The deck carries a servo's motor, gears and potentiometer. Heights are from its seat in a 37.6 × 17.6 mm case pocket, x from the pocket's centre. The cover clamps its corners at 2.15, round 2 mm screws at (±17.75, ±7.75), and has 1.5 mm dowels at (-4, -7.5) and (15.1, 7.2).

- x = -10: 4 × 9 × 4 mm bearing, top at 1.3, 330 N; potentiometer face at -3.5, screws at y = ±6.5.
- x = 0.75: 3.5 mm bush for a fixed axle, seated at 1.3, 210 N; a 15.7 mm wheel turns at 1.7 to 2.7.
- x = 9.75: motor face at -1.2, 6 mm boss 1 mm high, M1.6 screws at y = ±5.5; its 3.5 mm pinion, at 0.5 to 3.0, drives that wheel. Above, a gear with a 7.8 mm hollow from 3.05 to 6.7 needs a 3.5 mm bush seated at 6.3, 40 N.

Greased, up to 70 °C. 20,000 a year.

The hard spot is x = 9.75, where a bush has to stand directly over a running pinion. A hood does it: 7.2 mm across, so it clears the gear's hollow by 0.3 mm a side, and cut away toward the wheel so the pinion can reach it. In moulding, a core coming up through the motor's pilot forms that window. The pilot itself stays a closed ring of 6.02 mm, which centres the motor.

PA6-GF30 holds the bushes and bearing by press fits; the bearing seat is 8.95 mm with about 1.2 mm of wall. The plate is only 1.3 mm thick, so a lip runs round much of its edge, and hubs below deepen the bearing and bush seats.

One dowel gets a round hole with 0.02 mm of play. The other gets a slot 0.3 mm longer along the line between them, so a small error in spacing can't jam the cover.

The model, in CadQuery:

```python
"""Gear deck. Its seat in the case pocket, from which the brief gives heights, is at z = 25.5 here."""

import math
import cadquery as cq

CASE_L = 40
CASE_W = 20
MIDDLE_Z1 = 27
GASKET_GAP = 0.65
GASKET_W = 1.2
UPPER_RIM_Z = MIDDLE_Z1 + GASKET_GAP
BORE_DRAFT = 0.6
LEAD_IN = 0.3
OUTPUT_X, MIDDLE_X, MOTOR_X = -10, 0.75, 9.75  # the three shaft lines
SCREW_X, SCREW_Y = 17.75, 7.75
SCREW_HOLE_D = 2.2
POCKET_L = CASE_L - 2 * GASKET_W
POCKET_W = CASE_W - 2 * GASKET_W
SPIGOT_L, SPIGOT_W, LIP_T = POCKET_L - 0.2, POCKET_W - 0.2, 0.85
DECK_Z0 = 25.5
DECK_Z1 = 26.8
DECK_LIP_Z = 28.3
CORNER_BOSS_R = 2
DOWELS = [(-4, -7.5), (15.1, 7.2)]
DOWEL_D = 1.5
DOWEL_PLAY = 0.02
DOWEL_SLOT = 0.3
LOWER_BEARING, LOWER_BEARING_Z = (4, 9, 4, 5.6), DECK_Z1 - 4
SEAT_WALL = 1.25
BUSH_D = 3.5
BUSH_L = 2
BUSH_BOSS_D = 5.8
HOOD_Z = 31.8
HOOD_D = 7.2
CHAMBER_D = 4.2
CHAMBER_Z = 28.8
PRESS_BEARING = 0.05
SHIFT = 0.4
FIRST_WHEEL = (0.3, 51, -SHIFT)
MOTOR_Z = 24.3
MOTOR_BOSS_D = 6
MOTOR_BOSS_H = 1
MOTOR_SCREW_D = 1.6
MOTOR_SCREW_Y = 5.5
MOTOR_PAD_W = 3.6
POT_Z = LOWER_BEARING_Z - 0.8
POT_SCREW_Y = 6.5
POT_PILOT_D = 1.35
POT_BOSS_D = 3.3


def level(z, x=0, y=0):
    return cq.Workplane("XY", origin=(x, y, z))


def tip_d(gear):
    module, teeth, shift = gear
    return module * (teeth + 2 + 2 * shift)


def turned(points, x):
    """A round piece on the shaft line at x, from (radius, height) points."""
    return (
        cq.Workplane("XZ", origin=(x, 0, 0))
        .polyline(points)
        .close()
        .revolve(360, (0, 0, 0), (0, 1, 0))
    )


def cone(r0, r1, height, base):
    return cq.Workplane(obj=cq.Solid.makeCone(r0, r1, height, cq.Vector(*base)))


def corner_notches(radius, z, height):
    """Notches round the four case screws, open toward the corners."""
    reach = 4
    return (
        level(z)
        .rarray(2 * (SCREW_X + reach - radius), 2 * (SCREW_Y + reach - radius), 2, 2)
        .rect(2 * reach, 2 * reach)
        .extrude(height)
        .edges("|Z")
        .fillet(radius)
    )


def dowel_post(radius, z, height):
    """The rib of the cover that ends in a dowel and stands off a corner boss."""
    reach = 5
    x1, y1 = DOWELS[1]
    return (
        level(z, x1 - radius + reach / 2, y1 - radius + reach / 2)
        .rect(reach, reach)
        .extrude(height)
        .edges("|Z")
        .fillet(radius)
    )


# what the first wheel sweeps, with its clearance
WHEEL_ROOM_R = tip_d(FIRST_WHEEL) / 2 + 0.3


def pinion_chamber():
    """The room of the motor pinion, open toward the first wheel; it stays within the motor's pilot, which is thus a closed ring."""
    outline = (
        cq.Sketch()
        .push([(MOTOR_X, 0)])
        .circle(MOTOR_BOSS_D / 2)
        .reset()
        .push([(MIDDLE_X, 0)])
        .circle(WHEEL_ROOM_R, mode="i")
        .reset()
        .push([(MOTOR_X, 0)])
        .circle(CHAMBER_D / 2)
        .reset()
        .clean()
    )
    return level(MOTOR_Z).placeSketch(outline).extrude(CHAMBER_Z - MOTOR_Z, taper=BORE_DRAFT)


_, outside, _, inner = LOWER_BEARING
seat, pilot, hole = (outside - PRESS_BEARING) / 2, (MOTOR_BOSS_D + DOWEL_PLAY) / 2, DOWEL_D + DOWEL_PLAY

deck = (
    level(DECK_Z0)
    .rect(SPIGOT_L, SPIGOT_W)
    .extrude(DECK_LIP_Z - DECK_Z0)
    .cut(corner_notches(SCREW_HOLE_D / 2, DECK_Z0, DECK_LIP_Z - DECK_Z0))
    .faces(">Z")
    .edges()
    .chamfer(LEAD_IN)
)

# under the cover's bosses, and round the dowel beside one of them
pads = corner_notches(CORNER_BOSS_R + 0.1, DECK_Z1, 2).union(dowel_post(DOWEL_D / 2 + 0.9, DECK_Z1, 2))
deck = deck.cut(pads.translate((0, 0, UPPER_RIM_Z - DECK_Z1)))

# gap in the lip for the first wheel and the other dowel
gap = level(DECK_Z1, DOWELS[0][0] - DOWEL_D).box(
    MIDDLE_X + 3 - DOWELS[0][0] + DOWEL_D, CASE_W, 2, centered=(False, True, False)
)
pocket = (
    level(DECK_Z1)
    .rect(SPIGOT_L - 2 * LIP_T, SPIGOT_W - 2 * LIP_T)
    .extrude(2)
    .cut(pads)
    .union(gap)
)
deck = deck.cut(pocket)

(x0, y0), (x1, y1) = DOWELS
run = math.degrees(math.atan2(y1 - y0, x1 - x0))
deck = deck.cut(level(DECK_Z0, x0, y0).circle(hole / 2).extrude(DECK_LIP_Z - DECK_Z0))
deck = deck.cut(level(DECK_Z0, x1, y1).slot2D(hole + DOWEL_SLOT, hole, run).extrude(DECK_LIP_Z - DECK_Z0))

deck = deck.union(cone(seat + SEAT_WALL - 0.1, seat + SEAT_WALL, DECK_Z0 - POT_Z, (OUTPUT_X, 0, POT_Z)))
for y in (POT_SCREW_Y, -POT_SCREW_Y):
    base = (OUTPUT_X, y, POT_Z)
    deck = deck.union(cone(POT_BOSS_D / 2 - 0.05, POT_BOSS_D / 2, DECK_Z0 - POT_Z, base))
    deck = deck.cut(cone(POT_PILOT_D / 2, POT_PILOT_D / 2 - 0.05, DECK_Z1 - POT_Z, base))
steps = [
    (0, POT_Z),
    (inner / 2 + 0.7, POT_Z),
    (inner / 2 + 0.7, LOWER_BEARING_Z),
    (seat, LOWER_BEARING_Z),
    (seat, DECK_Z1 - LEAD_IN),
    (seat + LEAD_IN, DECK_Z1),
    (0, DECK_Z1),
]
deck = deck.cut(turned(steps, OUTPUT_X))

# the motor's seat, and the boss of the axle
motor_seat = (
    level(MOTOR_Z, MOTOR_X)
    .circle(pilot + SEAT_WALL)
    .extrude(DECK_Z0 - MOTOR_Z)
    .union(
        level(MOTOR_Z, MOTOR_X)
        .slot2D(2 * MOTOR_SCREW_Y + MOTOR_PAD_W, MOTOR_PAD_W, 90)
        .extrude(DECK_Z0 - MOTOR_Z)
    )
)
axle_boss = level(MOTOR_Z, MIDDLE_X).circle(BUSH_BOSS_D / 2).extrude(DECK_Z0 - MOTOR_Z)
deck = deck.union(motor_seat).union(axle_boss)
deck = deck.cut(level(DECK_Z1, MIDDLE_X).circle(BUSH_D / 2).extrude(-BUSH_L))
# a vent in the floor on which the axle stops
deck = deck.cut(level(DECK_Z1, MIDDLE_X).circle(0.6).extrude(MOTOR_Z - DECK_Z1))

# the hood, which carries the second gear over the motor pinion
hood_h = HOOD_Z - DECK_Z1
wheel_room = cone(
    WHEEL_ROOM_R,
    WHEEL_ROOM_R + hood_h * math.tan(math.radians(BORE_DRAFT)),
    hood_h,
    (MIDDLE_X, 0, DECK_Z1),
)
hood = (
    cone(HOOD_D / 2, HOOD_D / 2 - 0.1, hood_h, (MOTOR_X, 0, DECK_Z1))
    .cut(wheel_room)
    .union(cone(BUSH_BOSS_D / 2, BUSH_BOSS_D / 2 - 0.06, hood_h, (MOTOR_X, 0, DECK_Z1)))
)
deck = deck.union(hood)

pilot_z = MOTOR_Z + MOTOR_BOSS_H + 0.2
steps = [
    (0, MOTOR_Z),
    (pilot + LEAD_IN, MOTOR_Z),
    (pilot, MOTOR_Z + LEAD_IN),
    (pilot, pilot_z),
    (BUSH_D / 2, pilot_z),
    (BUSH_D / 2, HOOD_Z),
    (0, HOOD_Z),
]
deck = deck.cut(turned(steps, MOTOR_X))
deck = deck.cut(pinion_chamber())
deck = deck.cut(
    level(MOTOR_Z, MOTOR_X)
    .pushPoints([(0, side * MOTOR_SCREW_Y) for side in (-1, 1)])
    .circle(MOTOR_SCREW_D / 2 + 0.1)
    .extrude(DECK_Z1 - MOTOR_Z)
)

result = deck
```
